In the nose of an unmanned aircraft, this piece carries the electrics, and above all two batteries of 10.2 kg, each 170 mm long, centred 315 mm aft of the tip to balance the engine. Its only supports are two cross frames with tops at one height, centred at y 711 and 910 mm, with M5 threads at x ±162; the nose leg's 42 mm sleeve passes up through it at x 0, y 828 and wants steadying there. A 1.9 kg regulator at x -90, y 610 needs the air of two fans underneath, an autopilot, a bus tie, a contactor and a cased circuit board of 120 x 200 mm also sit on top, their leads pass down through it, landings reach 4.4 g, and 12 are built a year.

The batteries hang 396 mm ahead of the front frame. At 4.4 g, with the other units and the tray itself, they bend it there with about 390 N m. A flat 4 mm sheet, 356 mm wide, would see about 410 MPa and fold. With 50 mm flanges turned up along both sides the stress falls to about 66 MPa, well inside what 5052-H32 stands. That alloy also takes the bends well. The tray is laser-cut and bent twice on the brake.

It is 705 mm long, from just ahead of the batteries to just behind the rear frame, whose two screws hold it down with about 970 N each. A 42.3 mm hole fits closely round the leg's sleeve and steadies it. One window lies under the regulator and a second further forward, so the fans' air comes up there and not at the circuit board. Four round holes take rubber bushes for the leads. The units screw into threads in the 4 mm floor, so no nuts are needed.

CAD program (FreeCAD, mm):

```python
"""Equipment tray."""

import math

import FreeCAD as App
import Part
from FreeCAD import Vector

CLEAR = {3: 3.4, 4: 4.5, 5: 5.5, 6: 6.6, 8: 9, 10: 11}
CABLE_BUSH = (13, 16, 10)
LOOM_BUSH = (26, 32, 10)
NOSE_FRAMES = (706, 905)
NOSE_FRAME_T = 10
TRAY_LOOMS = [(0, 745), (-42, 770)]
TRAY_LEADS = {"Bay fan": (18, 662), "Ground power socket": (-40, 840)}
TRAY_Y, TRAY_X, TRAY_T, TRAY_FLANGE, TRAY_SCREW_X = (215, 920), 178, 4, 50, 162  # it reaches into the nose, where the batteries balance engine and tail
TRAY_WINDOWS = [((20, 150), (430, 535)), ((-130, -50), (545, 675))]  # for the fans' air, away from the board
NOSE_Y = 828
SLEEVE_D = 42
UNITS = {
    "Backup battery": (170, 165, 155), "Autopilot": (140, 64, 46), "Radio": (120, 80, 32), "Transponder": (90, 64, 26),
    "Engine controller": (120, 90, 36), "Regulator": (160, 120, 62), "Payload contactor": (64, 56, 58), "Bus tie": (80, 40, 30),
    "Oil tank": (170, 50, 130), "Coolant tank": (140, 74, 50),
}
UNIT_EAR = 12
ON_TRAY = [("Backup battery", (85, 315, 90)), ("Backup battery", (-85, 315, 90)), ("Autopilot", (-85, 470, 0)), ("Regulator", (-90, 610, 90)), ("Bus tie", (70, 570, 0)), ("Payload contactor", (-115, 850, 90))]  # x, y, turn
BOARD = (120, 200, 2)
BOARD_AT = (92, 790)
BOARD_HOLES = [(x, y) for x in (-55, 55) for y in (-94, 0, 94)]
CASE = (BOARD[0] + 9, BOARD[1] + 9, 46)
CASE_EARS = [(u * 45, v * (CASE[1] / 2 + 7)) for u in (-1, 1) for v in (-1, 1)]


def circles(points, d):
    """Cutters for round holes through the tray's floor."""
    return [Part.makeCylinder(d / 2, TRAY_T + 2, Vector(x, y, -1)) for x, y in points]


def window(u, v, radius):
    """Cutter for a rectangular window with round corners."""
    box = Part.makeBox(u[1] - u[0], v[1] - v[0], TRAY_T + 2, Vector(u[0], v[0], -1))
    upright = [e for e in box.Edges if abs(e.Vertexes[0].Z - e.Vertexes[1].Z) > 1]
    return box.makeFillet(radius, upright)


def channel(half, low, high, radius):
    """Edges of a U that stands on z = low, at the tray's rear end."""
    y = TRAY_Y[0]
    mid = radius * (1 - math.sqrt(0.5))
    a, b = Vector(half, y, high), Vector(half, y, low + radius)
    c, d = Vector(half - radius, y, low), Vector(radius - half, y, low)
    e, f = Vector(-half, y, low + radius), Vector(-half, y, high)
    return [
        Part.LineSegment(a, b).toShape(),
        Part.Arc(b, Vector(half - mid, y, low + mid), c).toShape(),
        Part.LineSegment(c, d).toShape(),
        Part.Arc(d, Vector(mid - half, y, low + mid), e).toShape(),
        Part.LineSegment(e, f).toShape(),
    ]


def strip(half, high, radius, thickness):
    """The section of a sheet bent to a U."""
    y = TRAY_Y[0]
    outer = channel(half, 0, high, radius)
    inner = channel(half - thickness, thickness, high, radius - thickness)
    left = Part.LineSegment(Vector(-half, y, high), Vector(thickness - half, y, high)).toShape()
    right = Part.LineSegment(Vector(half - thickness, y, high), Vector(half, y, high)).toShape()
    return Part.Face(Part.Wire([*outer, left, *reversed(inner), right]))


def unit_holes(name, at=(0, 0, 0)):
    long, wide, _ = UNITS[name]
    turn = App.Rotation(Vector(0, 0, 1), at[2])
    corners = [turn.multVec(Vector(u * (long + UNIT_EAR) / 2, v * (wide - UNIT_EAR) / 2, 0)) for u in (-1, 1) for v in (-1, 1)]
    return [(at[0] + p.x, at[1] + p.y) for p in corners]


def holes_of(units):
    return [p for name, at in units for p in unit_holes(name, at)]


tray = strip(TRAY_X, TRAY_FLANGE, 2 * TRAY_T, TRAY_T).extrude(Vector(0, TRAY_Y[1] - TRAY_Y[0], 0))

cutters = circles([(0, NOSE_Y)], SLEEVE_D + 0.3)  # the leg sleeve's upper bearing
cutters += circles([(x * TRAY_SCREW_X, y + NOSE_FRAME_T / 2) for x in (-1, 1) for y in NOSE_FRAMES], CLEAR[5])
cutters += circles(holes_of(ON_TRAY), 4)
cutters += circles([(BOARD_AT[0] + x, BOARD_AT[1] + y) for x, y in BOARD_HOLES], 3)
cutters += circles([(BOARD_AT[0] + x, BOARD_AT[1] + y) for x, y in CASE_EARS], 4)
cutters += circles(TRAY_LOOMS, LOOM_BUSH[1])
cutters += circles(TRAY_LEADS.values(), CABLE_BUSH[1])
for u, v in TRAY_WINDOWS:
    cutters.append(window(u, v, 15))

result = tray.cut(cutters)
Part.show(result)
```
